A tunnel survey trolley has a welded steel truss along each side. This member forms the truss's top edge and carries the deck.

Datum: the member's middle, x along it.

- Two end posts, 20 mm square, have inner faces at x = ±480. The member joins them.
- Braces come up from below and meet it at x = ±130, ±154 and ±414, and upright posts at ±435.
- Two cross bearers are welded to its inner face at x = ±80. Each brings up to 360 N down: 115 N of weight, and 245 N when someone pushes the trolley's head along the track.
- The 3 mm deck lies flat on top. M4 screws come down through it at x = 0, ±220 and ±440, and must go in and out many times.
- The inside can't be reached after welding.
- Damp tunnels; painted with the frame.
- 20 a year.

The load between braces is small, so the joints decide the section. I use 20 x 2 square tube in S235: it welds readily, and its faces lie flush with the 20 mm end posts. Each bearer stands 50 mm from the nearest brace, so 360 × 0.05 = 18 N m, or about 31 MPa at the middle screw hole, where some 580 mm³ of section modulus is left.

The tube is sawn square to 960 mm and butts between the posts.

A thread cut in the 2 mm wall would have under three turns of M4, too few for a deck that comes off often. Five 6 mm holes in the top wall take blind rivet nuts instead, which are set from outside. Each hole is countersunk to 7 mm, so the nut's head lies flush and the deck sits flat. The holes are drilled after welding, when the frame has finished moving. Only the middle one gets a 3 mm pilot hole before it: the posts shut both ends of the tube, and the heated air would otherwise blow out through the last weld.

The part in CadQuery (millimetres):

```python
"""Upper chord."""

import cadquery as cq

TUBE = 20
TUBE_WALL = 2
DECK_X = 500
DECK_SCREW_X = (-440, -220, 0, 220, 440)
RIVET_NUT_D = 6
RIVET_NUT_HEAD = 7


def square_tube(size, wall, length):
    bore = size - 2 * wall
    inside = cq.Workplane("XY").box(length, bore, bore).edges("|X").fillet(0.5)
    return cq.Workplane("XY").box(length, size, size).edges("|X").fillet(wall + 0.5).cut(inside)


UPPER_CHORD_L = 2 * (DECK_X - TUBE)

result = (
    square_tube(TUBE, TUBE_WALL, UPPER_CHORD_L)
    .faces(">Z")
    .workplane(origin=(0, 0, TUBE / 2))
    .pushPoints([(x, 0) for x in DECK_SCREW_X])
    .cskHole(RIVET_NUT_D, RIVET_NUT_HEAD, 90, depth=TUBE_WALL + 1)
)
```
